- The moving half of a hand-set swivel that carries a small electrode manipulator.
- Datum: the swivel's centre.
- Housing: a spherical seat of 7.04 mm with a 6.2 mm mouth. A coned screw presses from behind. The housing is 13 mm round and its front face is 2.3 mm ahead of the centre.
- A slot 3.8 mm wide in one side lets the part swing 90°.
- It is inserted from behind, through a 7.25 mm bore, before anything is attached to it.
- Outer end: a clamp block with a 3 mm reamed hole, usable for 5.2 mm. The block and the 15 mm lock knob must stay 3 mm apart at every angle.
- The joint slips at about 50 N mm; nothing may bend before that. The block must not work loose when turned.
- Indoors, handled daily; four a year.

A 7 mm ball fits the 7.04 mm seat and passes the 7.25 mm bore. I turn ball and stem in one piece from free-cutting brass, finish the ball's crown in a second chucking, and chrome it against wear and fingers.

The stem is 3.5 mm thick, which leaves 0.15 mm each side in the slot. Its shoulder is 11 mm from the ball's centre. When it stands upright in the slot, the block clears the knob's 7.5 mm radius by 3.5 mm.

The block has to go on last, so the end is a knurled spigot, 3.03 mm by 5 mm, pressed into the 3 mm hole. A thread could unscrew when the manipulator is turned; a knurl can't.

At the spigot, the thinnest section, the slip moment gives 50 / 2.73 = 18 MPa. The ball slips long before the brass bends.

The model, in build123d:

```python
"""Ball stud."""

from build123d import *

BALL_D, STEM_D, STEM_L = 7, 3.5, 11
STEM_SPIGOT = (3, 5)
PRESS = 0.03


def half_section(*points):
    """The outline (radius, z) of a round piece."""
    with BuildSketch(Plane.XZ) as sketch:
        Polygon(*points, align=None)
    return sketch.sketch


ball_d = BALL_D
stem_d = STEM_D
stem_l = STEM_L
spigot = STEM_SPIGOT

r, tip = (spigot[0] + PRESS) / 2, stem_l + spigot[1]
with BuildPart() as part:
    Sphere(ball_d / 2)
    revolve(half_section((0, tip), (r - 0.3, tip), (r, tip - 0.3), (r, stem_l), (stem_d / 2, stem_l), (stem_d / 2, 0), (0, 0)), Axis.Z)

result = part.part
```
